When a drone lands with some forward speed, drag on its front feet twists the two gear blocks. This beam takes the upper end of that twist and spreads it to the fuselage sides.

It lies across the fuselage against the rear face of a 12 mm plywood frame. From the centreline, the side webs' inner faces are at ±167 mm. Each block has a tongue 24 mm wide at ±80 mm, whose face stands 25 mm behind the frame. M6 bolts run fore and aft through frame and tongues at ±80 mm, and the frame has two more such holes at ±140 mm, all at one height.

Each tongue pushes or pulls with up to 2.7 kN. Dry bay, 24 a year.

Treated as a beam held only at the side webs, each 2.7 kN load acts 87 mm from its support and gives 235 N m. The 25 mm between frame and tongue suggests a standard square tube, 25 × 25 × 3 mm. With a 6.6 mm bolt hole through front and rear walls it has about 1350 mm³ left, so the stress is 174 MPa. 6061-T6 takes that. In fact the outer bolts and the glue hold the tube to the frame, which shortens the lever.

A solid bar would weigh well over twice as much.

The tube is sawn to 333.8 mm, which leaves 0.1 mm at each web. Four holes at ±80 and ±140 mm are drilled straight through in a jig. Nothing needs milling.

The model, in build123d:

```python
"""Gear beam. Along x, from web to web"""

from build123d import *

HANDS = SIDES = (1, -1)
BOND = 0.1  # glue between two faces
CLEAR = {3: 3.4, 4: 4.5, 6: 6.6, 8: 9}
WEB_X = 167
GEAR_X = 80
GEAR_SCREWS_Z = ((395, 497), (395, 470))  # front, rear: drag on the feet twists the blocks
GEAR_BEAM = (25, 3)
GEAR_BEAM_BOLT_X = 140


def rod(start, way, d, length):
    return Solid.make_cylinder(d / 2, length, Plane(start, z_dir=way))


GEAR_SCREWS = [[(h * GEAR_X, z) for h in HANDS for z in heights] for heights in GEAR_SCREWS_Z]
GEAR_BEAM_Z = GEAR_SCREWS_Z[0][1]
FRONT_GEAR_BOLTS = GEAR_SCREWS[0] + [(h * GEAR_BEAM_BOLT_X, GEAR_BEAM_Z) for h in HANDS]
GEAR_BEAM_HOLES_X = [x for x, z in FRONT_GEAR_BOLTS if z == GEAR_BEAM_Z]

side, wall = GEAR_BEAM
with BuildPart() as beam:
    with BuildSketch(Plane.YZ):
        Rectangle(side, side)
        Rectangle(side - 2 * wall, side - 2 * wall, mode=Mode.SUBTRACT)
    extrude(amount=WEB_X - BOND, both=True)
    add([rod((x, -side, 0), (0, 1, 0), CLEAR[6], 2 * side) for x in GEAR_BEAM_HOLES_X], mode=Mode.SUBTRACT)

result = beam.part
```
